The steered nose leg of a small aircraft hangs on a block, and this part ties that block to the fuselage tube. The tube has a 138.8 mm bore and a 0.6 mm wall of 5052 aluminium, with a weld bead inside, 15° to the left of the bottom. From the tube's axis, the block's four M5 threads lie 13 mm to each side, 12 and 46 mm down, on the rear face. A servo shelf passes over the part 9 mm above the axis, and leads need the space above that. When the wheel hits a rut, 150 N pushes aft at its axle, 383 mm below the axis. Forty a year are needed.

The rut gives 150 N × 383 mm = 57 N·m, which must reach a wall only 0.6 mm thick. I mill the part from 8 mm 6061-T6 plate, thick enough for M4 threads in its rim.

Four M4 screws hold the rim. Alone, they would take up to about 620 N each, or 258 MPa of bearing pressure on the wall, well over the sheet's yield of about 190 MPa. So the rim is bonded as well, and the screws locate it.

The disc is cut off 8 mm above the axis, which clears the shelf by 1 mm and leaves the upper half free for leads. Two 32 mm holes save weight. Over each, a strip 10 mm high remains. The axle lies 337 mm below the block's lower screws, so at its upper screws the block pushes forward with 150 N × 337 mm / 34 mm / 2 = 743 N each. The thin wall supports the rim but can't clamp it, so the bending grows from the rim inward. If one strip alone carried that push, its worst section, 36 mm from the rim and 10.7 mm high, would see 234 MPa, still under the yield of about 275 MPa.

A flat on the rim passes the weld bead.

CAD program (OpenSCAD, mm):

```openscad
// Bulkhead.

$fn = 96;

TUBE_R = 70;
TUBE_T = 0.6;
BORE_R = TUBE_R - TUBE_T;
FRAME_R = BORE_R - 0.2;
// the weld lies low on the left, and each frame has a flat for its bead
SEAM_ANGLE = 165;
SEAM_FLAT = 0.8;
BULKHEAD_T = 8;
BULKHEAD_TOP = 8;
BULKHEAD_ANGLES = [-145, -100, 100, 145];
BLOCK_SCREWS = [for (y = [-13, 13], z = [-46, -12]) [y, z]];
LEAD_IN = 0.5;
PITCH = 0.7;  // M4
EPS = 0.01;

// Stands a part drawn in XY across the fuselage: x to y, y to z, z to x.
module across() {
    rotate([90, 0, 90]) children();
}

// A place on the fuselage, z outward and x forward.
module radial(x, angle, r = TUBE_R) {
    translate([x, 0, 0]) rotate([-angle, 0, 0]) translate([0, 0, r]) children();
}

// A tapped hole down from its place; under a blind thread the tapping drill runs on.
module tapped_hole(d, depth, thread) {
    translate([0, 0, -thread]) cylinder(d = d, h = thread + EPS);
    translate([0, 0, -depth]) cylinder(d = d - PITCH, h = depth + EPS);
}

// What a frame loses, so that the weld's bead passes.
module seam_relief() {
    rotate(-SEAM_ANGLE)
        translate([-15, FRAME_R - SEAM_FLAT])
            square([30, 4]);
}

// What slides along the tube: a disc with a lead-in on both edges and the flat for the weld.
module frame_blank(start, end) {
    across() difference() {
        rotate_extrude($fn = 360)
            polygon([
                [0, start],
                [FRAME_R - LEAD_IN, start],
                [FRAME_R, start + LEAD_IN],
                [FRAME_R, end - LEAD_IN],
                [FRAME_R - LEAD_IN, end],
                [0, end]
            ]);
        translate([0, 0, start - EPS])
            linear_extrude(end - start + 2 * EPS)
                seam_relief();
    }
}

module bulkhead() {
    difference() {
        frame_blank(0, BULKHEAD_T);

        across() translate([0, 0, -EPS]) linear_extrude(BULKHEAD_T + 2 * EPS) {
            translate([-100, BULKHEAD_TOP]) square([200, 100]);
            for (y = [-38, 38])
                translate([y, -18]) circle(16, $fn = 180);
            for (p = BLOCK_SCREWS)
                translate(p) circle(d = 5.5);
        }

        for (a = BULKHEAD_ANGLES)
            radial(BULKHEAD_T / 2, a, FRAME_R) tapped_hole(4, 11, 8);
    }
}

bulkhead();
```
